The litter drawer of a sweeping robot slides out to the left, and this piece closes its outer end, carries its door and gives the fingers a hold. With x left of the machine's centre, y rearward of the wheel axle and z up from the floor (mm), the drawer is a 1 mm steel trough, open on top, outside y −124 to −53.5 and z 139 to 216, ending at x 241.6; a 5 mm foam seal closes on a frame at x 238 round it, and must pass an opening that ends at y −129.5 and z 224.5. The frame ends at y −47, and the robot's base plate lies under the drawer at z 127 to 135, reaching out to x 274 ahead of y −67. The door's inner face is at x 277, its lower edge at z 87, and its M3 screws are at y −53, z 152 and 197. The tyre needs a clear radius of 81 mm about y 0, z 78, outward of x 250. The drawer holds 2 kg, a 10 N pull opens it, and 200 are needed a year.

Trough, seal, tyre and door all lie at different depths, so the piece steps from one to the next. Moulding it would take a costly tool for 200 a year; printed in PA12 it is one part.

A collar reaches 12 mm into the trough, for bonding. At x 241.6 a 3 mm flange of 80.5 x 88 mm shuts the trough's end and backs the foam, and still passes the opening by 1 mm. From there a hollow neck with 2.5 mm walls runs out to the door; it ends at y −67, ahead of the tyre. The door's plate reaches on to y −47, cut to the 81 mm radius, and has two bosses for M3 inserts.

Below the neck a 32 mm wide tongue ends in a 9 mm round lip behind the door's lower edge. A 10 N pull, 48 mm below the neck, bends the tongue to about 14 MPa. The lip is for pulling; a full drawer is carried by its trough.

CAD program (FreeCAD, mm):

```python
"""Bin front. A collar in the trough, the seal's flange, a neck past the tyre, and a plate for the door that ends in a finger lip."""

import math
import FreeCAD as App
import Part
from FreeCAD import Vector

LEFT = Vector(1, 0, 0)
AFT = Vector(0, 1, 0)
INSERT_LENGTH = 6
WALL = 3
HALF = 280
SEAM_GAP = 0.5
SKIRT_Z = 87
ARCH_R, ARCH_Z = 81, 78  # it clears the tyre by 3 mm with the wheel on its bump stop
DOOR_Y, DOOR_Z, DOOR_R = -129, 224, 10
SIDE_SCREW_Y = -53
DOOR_SCREW_Z = (152, 197)
BASE_Z = 135
TYRE_X = 250
TYRE_W = 39
WELL_Y = 67
MOUTH_X = 238
MOUTH_REAR = -47
RUNNER = (10, 4)
BIN_T = 1
BIN_FRONT = -124
BIN_REAR = -53.5
BIN_TOP = 216
BIN_SEAL_GAP = 3.6
BIN_END = MOUTH_X + BIN_SEAL_GAP
BIN_FLOOR = BASE_Z + RUNNER[1] + 0.1
BIN_LAP = 12
BIN_PULL = (-122, -90, 9)  # the finger lip behind the door's lower edge

DOOR_INSERTS = [Vector(HALF - WALL, SIDE_SCREW_Y, z) for z in DOOR_SCREW_Z]


def block(x0, x1, y0, y1, z0, z1):
    return Part.makeBox(x1 - x0, y1 - y0, z1 - z0, Vector(x0, y0, z0))


def drill(places, d, depth):
    return [Part.makeCylinder(d / 2, depth, p, -LEFT) for p in places]


def bin_section(x0, x1, inset):
    section = block(x0, x1, BIN_FRONT + inset, BIN_REAR - inset, BIN_FLOOR + inset, BIN_TOP - inset)
    corners = [e for e in section.Edges if e.BoundBox.XLength > 1 and e.BoundBox.YLength < 0.1 and e.BoundBox.ZLength < 0.1]
    return section.makeFillet(max(3 - inset, 1), corners)


def bin_flange(t):
    """The outline of the bin's flange and seal, which passes the door's opening with a millimetre to spare."""
    front, rear, foot, top = DOOR_Y + SEAM_GAP, MOUTH_REAR - 1, BASE_Z + SEAM_GAP, DOOR_Z - SEAM_GAP
    flange = block(BIN_END, BIN_END + t, front, rear, foot, top)
    for (y, z), r in (((front, top), DOOR_R), ((rear, foot), 6)):
        middle = Vector(BIN_END + t / 2, y, z)
        flange = flange.makeFillet(r, [e for e in flange.Edges if e.CenterOfMass.distanceToPoint(middle) < 0.01])
    return flange


def finger_lip(face):
    """The strip below the door plate and the round lip at its foot."""
    y0, y1, lip = BIN_PULL
    r = lip / 2
    x, z = face - r - 0.1, SKIRT_Z + r
    back = face - 2.5
    meet = Vector(back, y0, z + math.sqrt(r**2 - (back - x) ** 2))
    end = Vector(x + r, y0, z)
    strip = Part.makePolygon([end, Vector(face, y0, z), Vector(face, y0, BIN_FLOOR), Vector(back, y0, BIN_FLOOR), meet])
    curl = Part.Arc(meet, Vector(x - r, y0, z), end).toShape()
    return Part.Face(Part.Wire(strip.Edges + [curl])).extrude(AFT * (y1 - y0))


face, neck = HALF - WALL, -WELL_Y
front = block(face - 2.5, face, BIN_FRONT, SIDE_SCREW_Y + 6, BIN_FLOOR, BIN_TOP)
front = front.cut(Part.makeCylinder(ARCH_R, TYRE_W, Vector(TYRE_X, 0, ARCH_Z), LEFT))
front = front.multiFuse([finger_lip(face), block(BIN_END, face, BIN_FRONT, neck, BIN_FLOOR, BIN_TOP)]).removeSplitter()
front = front.cut(block(BIN_END, face, BIN_FRONT + 2.5, neck - 2.5, BIN_FLOOR + 2.5, BIN_TOP - 2.5))

collar = bin_section(BIN_END - BIN_LAP, BIN_END, BIN_T + 0.1)
collar = collar.cut(bin_section(BIN_END - BIN_LAP, BIN_END, BIN_T + 2.5))
front = front.multiFuse([bin_flange(WALL), collar] + drill(DOOR_INSERTS, 8, INSERT_LENGTH + 4)).removeSplitter()
for hole in drill(DOOR_INSERTS, 4, INSERT_LENGTH + 2):
    front = front.cut(hole)

result = front
Part.show(result)
```
